This spindle lets a hanging tool turn about a vertical axis. Its upper part runs in a housing; z = 0 is that housing's lower mouth, and z is up.

It meets a lip seal for 50 mm from 0 to 8, then two tapered bearings of 40 mm bore at 10 to 29 and 165 to 184, whose corners clear a 1 mm radius. A self-locking nut M40 × 1.5, 11 mm high, goes on top. Below, a brake disc 8 mm thick has its upper face at -26. Directly under the disc comes the tool's square tube, 58 mm wide inside. Disc and tube turn with the spindle.

It carries 850 N hanging, and a side push on the tool adds up to 294 N m. The top end must stay below z = 210. We make 20 a year.

Bending at the lower bearing sets the stress: 294 N m on a 40 mm shaft is 47 MPa. Plain S355 bar is enough, and it welds to the disc. It is turned, threaded and ground, 239 mm long in all, and ends at z = 201.

From the bottom, a 40 mm pilot 12 mm long passes through the disc and 4 mm into the tube. Above it a 60 mm collar gives the disc a flat seat at -26 and room for a weld. The collar stops 4 mm short of the housing, where the 50 mm seal land begins.

The root of the bearing shoulder has the full 1 mm radius that the bearing clears. The lower seat is 0.03 mm oversize and holds its inner ring by press fit. The upper one is plain 40 mm, so its ring slides while the nut sets the preload. A relief groove ends the thread.

The part in CadQuery (millimetres):

```python
"""Swivel spindle."""

import cadquery as cq

LEAD = 1  # lead-in chamfers
D, WIDTH, CORNER, LAND, SEAL_W, NUT_H, FAR = 40, 19, 1, 50, 8, 11, 165
SEAL_GAP = 2
COLLAR_GAP = 4
RELIEF = 5
THREAD_OUT = 5
BEARING_PRESS = 0.03  # the cups and the first cone; the second cone slides under its nut
SWIVEL_COLLAR, SWIVEL_PILOT, PILOT_IN = 60, 40, 4
DISC_T, BRAKE_GAP = 8, 34  # the disc lies this far from the face that carries its caliper
SHELF_UP = 8


def half_section(*points):
    """Radius and height of each corner of a turned piece."""
    return cq.Workplane("XZ").polyline(points).close()


def thread_span():
    start = FAR + WIDTH + 1
    return start, start + NUT_H + THREAD_OUT


def journal():
    """From the collar up: the seal's land, the seats of both cones, a relief and the lock nut's thread."""
    r, tight, land, seat = D / 2, (D + BEARING_PRESS) / 2, LAND / 2, SEAL_W + SEAL_GAP
    start, end = thread_span()
    return [(land, -COLLAR_GAP), (land, seat - LEAD), (land - LEAD, seat), (tight, seat), (tight, seat + WIDTH), (r, seat + WIDTH + LEAD),
            (r, start - RELIEF), (r - 1.5, start - RELIEF), (r - 1.5, start), (r, start), (r, end - 1.5), (r - 1.5, end), (0, end)]


def round_shoulder(spindle):
    """The root of the first cone's shoulder takes the largest radius that the cone's corner clears"""
    at_seat = spindle.edges("%CIRCLE").filter(lambda e: abs(e.Center().z - (SEAL_W + SEAL_GAP)) < 1e-5)
    return at_seat.sort(lambda e: e.radius())[0].fillet(CORNER)


def flanged_spindle(collar, collar_from, pilot, pilot_long):
    foot = collar_from - pilot_long
    spindle = half_section(
        (0, foot), (pilot / 2 - LEAD, foot), (pilot / 2, foot + LEAD), (pilot / 2, collar_from), (collar / 2, collar_from),
        (collar / 2, -COLLAR_GAP), *journal()
    ).revolve(360, (0, 0, 0), (0, 1, 0))
    return round_shoulder(spindle)


result = flanged_spindle(SWIVEL_COLLAR, SHELF_UP - BRAKE_GAP, SWIVEL_PILOT, DISC_T + PILOT_IN)
```
